- Seals a round 6 mm signal lead, and the joint round it, where it leaves a motor's cover. IP67.
- Datum: flat seat on the cover, 26.8 x 12.2 mm, with an 8.4 mm hole for the lead.
- An outlet plate is screwed down over it and stops 0.8 mm above the seat. Its feet, 6 mm across, stand 10 mm either side of the lead.
- The plate's hole is a cone, 9 mm across at its back and 7.8 mm at its outer end, 3.2 mm further out.
- Pull on the lead is taken elsewhere.
- One piece should do both seals, at 20,000 a year.

Two leaks have to be stopped, under the plate and along the lead, and the plate's two screws can close both. The bush is one NBR moulding with a 6 mm bore.

Its flange, 13.4 x 11.8 mm, fits between the plate's feet. It is 1 mm thick and gets squeezed to 0.8 mm, which is 20%; the feet set that, not the fitter.

Outside the flange a cone stands 4 mm high, 9.7 mm across at its foot. That is wider than the plate's hole all the way, so tightening the plate presses the rubber inward on the lead. A 3 mm neck on the other side enters the cover's hole, is slightly oversize at its root, and keeps the lead off the metal edge.

The model, in CadQuery:

```python
"""Cable bush. Gasket and cable seal in one."""

import cadquery as cq

SIGNAL_D = 6
SIGNAL_H = 11.8
SIGNAL_R = 2
BUSH_D = 8.4
BUSH_OUT = 4
BUSH_FLANGE_W = 13.4
BUSH_FLANGE_T = 1
BUSH_IN = 3

tip = BUSH_FLANGE_T + BUSH_OUT

flange = (
    cq.Workplane("XY")
    .rect(BUSH_FLANGE_W, SIGNAL_H)
    .extrude(BUSH_FLANGE_T)
    .edges("|Z")
    .fillet(2 * SIGNAL_R)
)

plug = (
    cq.Workplane("XZ")
    .polyline([
        (0, -BUSH_IN),
        (BUSH_D / 2 - 0.2, -BUSH_IN),
        (BUSH_D / 2 + 0.1, 0),
        (BUSH_D / 2 + 0.65, 0),
        (BUSH_D / 2 + 0.65, BUSH_FLANGE_T),
        (BUSH_D / 2 - 0.3, tip),
        (0, tip),
    ])
    .close()
    .revolve(360, (0, 0, 0), (0, 1, 0))
    .faces(">Z")
    .edges()
    .fillet(0.4)
)

bush = flange.union(plug).faces(">Z").workplane(origin=(0, 0, 0)).hole(SIGNAL_D)

result = bush
```
